Six axles a year each join a robot's drive wheel to its chain sprocket, through a pair of bearings with 12.7 mm hexagon bores in a side rail. From the rail's middle, the bearings are centred 10.3 mm to each side, the sprocket's inner face lies 36.3 mm inside and the wheel's outer face 46 mm outside; both have hexagon bores, and both must be held on endways without squeezing the bearings. The wheel carries up to 309 N at 33.3 mm outside the middle and passes 15.8 N m before it slips. In a turn it scrubs sideways with up to 309 N, 51 mm below the axle. The chain pulls the sprocket with up to 914 N, at 30.8 mm inside the middle.

With hexagon bores throughout, plain 12.7 mm hexagon bar drives everything without keys. Each axle is sawn from 7075 bar, faced, and tapped M6 × 14 at both ends for a screw and a large washer.

The parts on it span 36.3 + 46 = 82.3 mm. I make the axle 82.8 mm, so it stands 0.25 mm proud at each end. The washers then tighten on the axle and not on the hubs, and the bearings stay free.

The wheel overhangs the outer bearing by 23 mm, which bends the axle with 309 × 23 = 7.1 N m, or 33 MPa across the corners. Scrub in a turn can add 309 × 51 = 15.8 N m, which makes 22.9 N m, or 107 MPa. The chain pulls 20.5 mm inside the inner bearing, and bends the axle there with 914 × 20.5 = 18.7 N m, or 88 MPa. The torque adds about 39 MPa of shear, counting only the circle inside the flats. All are low for 7075, which yields at about 500 MPa in the T6 temper.

The part in build123d (millimetres):

```python
"""Axle. z runs outward from its inner end, which lies 36.55 inside the rail's middle; sizes named _Y count from the robot's middle."""

import math
from build123d import *

def tan(angle):
    return math.tan(math.radians(angle))


def cos(angle):
    return math.cos(math.radians(angle))


def sin(angle):
    return math.sin(math.radians(angle))


HEX = 12.7
PITCH = {3: 0.5, 4: 0.7, 5: 0.8, 6: 1, 8: 1.25}
HEX_BEARING = (28.58, 7.94, 31.1, 1.6)  # FR8 with a hexagon bore: outside, width, flange, flange thickness
RAIL_W = 25.4
RAIL_Y = 310
RAIL_IN = RAIL_Y - RAIL_W / 2
WHEEL_W = 25.4
WHEEL_Y = 330.6
SPROCKET_W = 22
SPROCKET_Y = RAIL_IN - HEX_BEARING[3] - SPROCKET_W
AXLE_END_Y = WHEEL_Y + WHEEL_W
END_FLOAT = 0.25  # a shaft stands so far proud of its hubs, so that the end screws leave the bearings free
AXLE_THREAD = 14


def outline(*corners, mode=Mode.ADD):
    """A polygon in the current sketch; a corner is (x, y), or (x, y, radius) if it is rounded."""
    points, stations = [Vector(c[0], c[1]) for c in corners], []
    for k, (corner, here) in enumerate(zip(corners, points)):
        back, on = (points[k - 1] - here).normalized(), (points[(k + 1) % len(points)] - here).normalized()
        if len(corner) > 2 and corner[2]:
            half = back.get_angle(on) / 2
            stations.append(
                (
                    here + back * (corner[2] / tan(half)), here + (back + on).normalized() * (corner[2] / sin(half) - corner[2]),
                    here + on * (corner[2] / tan(half))
                )
            )
        else:
            stations.append((here,))
    edges = [Edge.make_three_point_arc(*s) for s in stations if len(s) > 1]
    edges += [Edge.make_line(a[-1], b[0]) for a, b in zip(stations, stations[1:] + stations[:1]) if (a[-1] - b[0]).length > 1e-6]
    add(Face(Wire(edges)), mode=mode)


def hexagon(across_flats, mode=Mode.ADD):
    RegularPolygon(across_flats / 2, 6, major_radius=False, mode=mode)


def turned(*corners, mode=Mode.ADD):
    """Revolves a half section of (radius, z) about z."""
    with BuildSketch(Plane.XZ) as section:
        outline(*corners)
    revolve(section.sketch, Axis.Z, mode=mode)


def tapped_end(thread, depth, z, way):
    """A tapped hole on the axis, from the face at z inward (way is 1 or -1), with its tap drill and point."""
    core, drilled = (thread - PITCH[thread]) / 2, depth + 2 * PITCH[thread]
    turned(
        *[
            (r, z + way * down)
            for r, down in ((0, 0), (thread / 2, 0), (thread / 2, depth), (core, depth), (core, drilled), (0, drilled + core / tan(59)))
        ],
        mode=Mode.SUBTRACT
    )


def hexagon_shaft(start, end, across_flats=HEX):
    """Hexagon bar with both ends chamfered across the corners."""
    corners = across_flats / cos(30) / 2
    with BuildSketch(Plane.XY.offset(start)) as bar:
        hexagon(across_flats)
    extrude(bar.sketch, amount=end - start)
    for z, way in ((start, 1), (end, -1)):
        turned((corners - 0.8, z), (corners + 0.2, z), (corners + 0.2, z + way), mode=Mode.SUBTRACT)


AXLE_L = AXLE_END_Y - SPROCKET_Y + 2 * END_FLOAT

with BuildPart() as axle:
    hexagon_shaft(0, AXLE_L)
    tapped_end(6, AXLE_THREAD, 0, 1)
    tapped_end(6, AXLE_THREAD, AXLE_L, -1)

result = axle.part
```
